This piece joins a gearmotor's shaft to a plastic drive wheel on a robot mower. All lengths run outward from the shaft's shoulder, which is 8.5 mm across.

From there the shaft is 8 mm with a flat 1 deep, 16.5 long, and tapped M4 in its end. The wheel's web is glass-filled polypropylene, 3.5 thick, with its inner face at 14 mm. It has a 14.2 mm centre hole and three 4.5 mm holes on a 30 mm circle, and is flat on the inside out to 42.8 mm across. A shaft seal's housing ends 2 mm behind the shoulder.

Torque is 2.5 N m in steady work and 6 at peak, in both directions. A kerb can add 200 N across the shaft, 16.5 mm out. It gets wet and muddy. We need 80,000 a year.

The flat decides the material. At 6 N m the force acts about 1.8 mm off centre, so it is 3.3 kN on half the flat, 2.6 x 16 mm: some 80 MPa on average. Steel carries that; the wheel's plastic would not.

So the hub is steel and spreads the torque over a 42 mm flange, 5 thick, with three M4 threads. At 15 mm radius each screw passes 133 N. A 14 mm pilot, 3 high, centres the wheel, and an 18 mm neck reaches back to the shoulder. The hub is 17 long, half a millimetre more than the shaft, so a washer under the end screw clamps it and not the shaft.

All its steps lie along one axis and the flatted bore goes straight through, so it can be pressed and sintered to shape at 80,000 a year. Only the three threads are cut afterwards. Zinc plating keeps rust off, but the pores must be sealed with resin first: left open, they soak up the plating bath and the hub rusts from within.

The part in OpenSCAD (millimetres):

```openscad
// Wheel hub.

$fn = 96;
eps = 0.01;

WHEEL_Y = 150;
WEB_Z = 15;
HUB_CIRCLE = 15;
HUB_PILOT = 14;
DRIVE_Y = 126;                   // the gearbox's face
SHAFT_END = 8;                   // the shaft beyond its shoulder; it has a flat
HUB_AT = 25;
HUB_LENGTH = 17;
HUB_D = 42;
HUB_NECK = 18;
HUB_FLANGE = 5;
HUB_SEAT = WHEEL_Y + WEB_Z - DRIVE_Y - HUB_AT;

// A round shaft end or bore with a flat 1 deep on its +x side.
module flatted(d, z0, z1, play = 0) {
    r = (d + play) / 2;
    translate([0, 0, z0])
        linear_extrude(z1 - z0)
            difference() {
                circle(r);
                translate([r - 1, -r])
                    square(2 * r);
            }
}

module wheel_hub() {
    difference() {
        union() {
            cylinder(d = HUB_NECK, h = HUB_SEAT);
            translate([0, 0, HUB_SEAT - HUB_FLANGE])
                cylinder(d = HUB_D, h = HUB_FLANGE);
            cylinder(d = HUB_PILOT, h = HUB_LENGTH);
        }
        flatted(SHAFT_END, -eps, HUB_LENGTH + eps, 0.06);
        for (a = [90, 210, 330])
            rotate([0, 0, a])
                translate([HUB_CIRCLE, 0, -eps])
                    cylinder(r = 2, h = HUB_LENGTH + 2 * eps);       // M4
    }
}

wheel_hub();
```
